The operator of a small spraying aircraft reads its state from a light in the rear wall. This part brings the light of one LED out through that wall and closes the hole.

- Wall: aluminium, 1.8 mm thick, flat, with a plain 12 mm hole.
- LED: 5 mm across and 8.6 mm long with a domed tip; a 5.8 mm flange, 1 mm thick, at its base. It comes from inside, on the hole's axis, and this part must carry it.
- To be seen from behind and from the side in daylight.
- Outdoors: sun, rain, crop spray. No spray may pass the hole.
- 150 a year.

Light must get out and water must stay out, so the part is one solid clear plug with no hole right through. It is turned from acrylic rod, which stands sunlight and needs no mould.

An 11.9 mm shank fits the 12 mm hole with room for adhesive. A 16 mm rim, 2 mm thick, lies on the outside of the wall and gives a 2 mm wide bonded ring all round. The rim stands proud, so that it can also be seen from the side; its edge has a 1 mm chamfer. As drawn, smooth and clear, it still misses that need: light that enters through the flat bottom of the LED's bore stays within 42° of the axis and leaves through the front, at most 5.6 mm from the axis, while the rim's edge lies at 8 mm. Before it is made, the drawing must call for the rim's front, chamfer and edge to be rubbed matt with 240-grit paper, so that they scatter the light sideways. This also dims the light straight behind, so the first piece must be looked at in sunlight, from behind and from the side, before the rest are made; if it is too faint, it needs a brighter LED.

The shank runs 10 mm inward, far more than the wall needs, because it also holds the LED. A 5.1 mm blind bore, 8.6 mm deep, takes the LED until its flange meets the shank's end. The tip then stops 1 mm short of the bottom, and 3.4 mm of solid acrylic remains in front.

The part in FreeCAD (millimetres):

```python
"""Light reflector."""

import FreeCAD as App
import Part
from FreeCAD import Vector

BOND = 0.1  # play of a bonded socket
EDGE = 0.5  # lead-in chamfer
LAMP_D = 12
LAMP_RIM_D = 16
LAMP_RIM_T = 2
LAMP_L = 10
LED_D = 5
LED_L = 8.6

lamp_r = (LAMP_D - BOND) / 2
rim_r = LAMP_RIM_D / 2

rim = Part.makeCylinder(rim_r, LAMP_RIM_T - 1)
rim_chamfer = Part.makeCone(rim_r, rim_r - 1, 1, Vector(0, 0, LAMP_RIM_T - 1))
lead_in = Part.makeCone(lamp_r - EDGE, lamp_r, EDGE, Vector(0, 0, -LAMP_L))
barrel = Part.makeCylinder(lamp_r, LAMP_L - EDGE, Vector(0, 0, EDGE - LAMP_L))
reflector = rim.multiFuse([rim_chamfer, lead_in, barrel]).removeSplitter()

led = Part.makeCylinder((LED_D + BOND) / 2, LED_L, Vector(0, 0, -LAMP_L))
reflector = reflector.cut(led)

result = reflector
Part.show(result)
```
